Please design the clip that carries a spray hose under a drone's arm. The arm is a round tube, 30 mm outside. The hose is 6 mm outside and runs parallel to it, with its axis 36 mm below the tube's. Two clips sit on each spraying arm, one either side of a folding joint, so the hose must be able to slide a little as the arm folds, while the clip itself stays where it was put.

The clip can go on over the tube's end before the arm is built, and the hose is threaded through later. Hose and liquid weigh about 10 g per clip, so even a 3 g landing adds less than 0.5 N. Pesticide, fertiliser, sun and daily washing. 1,600 a year.

At 1,600 a year a small mould pays, and PA6 is tough enough to flex each time the clip is tightened. It must be a black, UV-stabilised grade, as plain PA6 turns brittle in the sun. The load is tiny, so 8 mm of width is enough.

The clip is one closed loop: a ring with a 2 mm wall round the tube, a neck 7 mm wide, and an eye for the hose. A 2 mm slot runs through the neck from ring to eye. One M3 x 12 screw across the neck, 24 mm from the tube's axis, with a lock nut on the far cheek, draws the two cheeks together and grips the tube. The eye is 6.6 mm, so the hose slides. Because the loop is closed, nothing can spring open in the field; the price is that the clip has to go on from the tube's end.

The walls draft 0.6 degrees from the middle towards both faces, so the mould opens along the tube's axis without slides. The screw hole lies across that direction and is drilled afterwards.

The model, in build123d:

```python
"""Hose clip. The origin is on the arm tube's axis, in the middle of the clip's width; z runs along the tube, and +x points down to the hose."""

from collections import namedtuple
from functools import cache
from build123d import *

ARM_D = 30
Y = Vector(0, 1, 0)
PITCH = {2: 0.4, 2.5: 0.45, 3: 0.5, 4: 0.7, 5: 0.8, 6: 1, 10: 1, 16: 1.5}  # M10 and M16 are fine threads
CLEAR = {2.5: 2.9, 3: 3.4, 4: 4.5}
Drilling = namedtuple("Drilling", "at way d depth kind", defaults=["drill"])


def drill(holes):
    """Cuts the holes; under a blind thread the core hole runs on."""
    def bit(hole, d, depth):
        return Solid.make_cylinder(d / 2, depth + 0.01, Plane(Vector(hole.at) - hole.way * 0.01, z_dir=hole.way))

    cores = [bit(h, h.d - PITCH[h.d], h.depth + 2 * PITCH[h.d]) for h in holes if h.kind == "blind tap"]
    add([bit(h, h.d, h.depth) for h in holes] + cores, mode=Mode.SUBTRACT)


HOSE_D, HOSE_DROP, CLIP_WIDTH, CLIP_NECK, CLIP_SCREW = 6, 36, 8, 7, 24
HOSE_CLIP_HOLES = [Drilling((CLIP_SCREW, -CLIP_NECK / 2, 0), Y, CLEAR[3], CLIP_NECK)]


@cache
def hose_clip_blank():
    with BuildPart() as clip:
        with BuildSketch():
            Circle(ARM_D / 2 + 2)
            Rectangle(HOSE_DROP, CLIP_NECK, align=(Align.MIN, Align.CENTER))
            with Locations((HOSE_DROP, 0)):
                Circle(HOSE_D / 2 + 2.3)
        extrude(amount=CLIP_WIDTH / 2, both=True, taper=0.6)
        with BuildSketch():
            Circle(ARM_D / 2)
            Rectangle(HOSE_DROP, 2, align=(Align.MIN, Align.CENTER))
            with Locations((HOSE_DROP, 0)):
                Circle(HOSE_D / 2 + 0.3)
        extrude(amount=CLIP_WIDTH / 2 + 1, both=True, taper=-0.6, mode=Mode.SUBTRACT)
    return clip.part


@cache
def make_hose_clip():
    with BuildPart() as clip:
        add(hose_clip_blank())
        drill(HOSE_CLIP_HOLES)
    return clip.part


result = make_hose_clip()
```
